- Carries an emergency stop button in the side of a mobile robot, so that the thin skirt takes no force from it.
- Datum: the floor plate's top face, below the button's level axis.
- Button: axis 139 up, 22.3 hole, held by a nut 27 across flats from behind, which needs room for a socket. Its thread allows about 8 of panel in all.
- A plastic recess, with a floor 2.5 thick, is clamped between button and post. Its two cheeks stand 50.6 apart.
- Floor plate: 8 thick, two M8 clearance holes 30 apart, on a line 10 behind the back of the recess's floor, reached from below.
- A ledge crosses 166 up.
- Load: a kick of 500 N on the button.
- 400 a year; dry rooms.

A kick of 500 N at 139 mm is 70 N m at the foot. A block 50 mm wide and 20 thick takes it with 21 MPa, and holds the button still enough to feel solid. Folded sheet would need gussets just where the screws go.

The post is milled from 6061 bar, 162 mm high, so its top stays 4 mm under the ledge. Its width fits between the recess's cheeks with 0.6 mm of play, which keeps the recess square.

The button cannot clamp 20 mm, so a 38 mm pocket from behind leaves a 3 mm panel. With the recess's floor that makes 5.5 mm. The pocket clears the nut's corners, 31 mm across, with room for a socket.

Two M8 threads, 14 mm deep, enter from below in the middle of the thickness. In a kick each screw sees about 70 N m / 10 mm / 2 = 3.5 kN.

The part in CadQuery (millimetres):

```python
"""Stop post. Stands on the base plate, and takes a kick on the side stop: 500 N bend it with 21 MPa.
The origin lies on the button's axis, in the face behind the recess: y runs up, z outward, and the foot stands at y = -139."""

import cadquery as cq

STOP_Z = 183
W, T, HEAD, ROOM, PANEL, SCREWS = 50, 20, 23, 38, 3, 30
PANEL_HOLE = 22.3
BASE_Z, BASE_T = 36, 8
BASE_TOP = BASE_Z + BASE_T
PITCH = 1.25
TAP_D, TAP_DEPTH = 8, 14

STOP_POST_FOOT = BASE_TOP - STOP_Z
STOP_POST_TAPS = [(s * SCREWS / 2, 0) for s in (-1, 1)]

post = (
    cq.Workplane("XY")
    .moveTo(0, (HEAD + STOP_POST_FOOT) / 2)
    .rect(W, HEAD - STOP_POST_FOOT)
    .moveTo(0, 0)
    .circle(PANEL_HOLE / 2)
    .extrude(-T)
)

# for the button's nut and its socket
post = post.cut(cq.Workplane("XY", origin=(0, 0, -T)).circle(ROOM / 2).extrude(T - PANEL))

foot = cq.Workplane("XZ", origin=(0, STOP_POST_FOOT, -T / 2)).pushPoints(STOP_POST_TAPS)
post = post.cut(foot.circle(TAP_D / 2).extrude(-TAP_DEPTH))

foot = cq.Workplane("XZ", origin=(0, STOP_POST_FOOT, -T / 2)).pushPoints(STOP_POST_TAPS)
post = post.cut(foot.circle((TAP_D - PITCH) / 2).extrude(-(TAP_DEPTH + 2 * PITCH)))

result = post
```
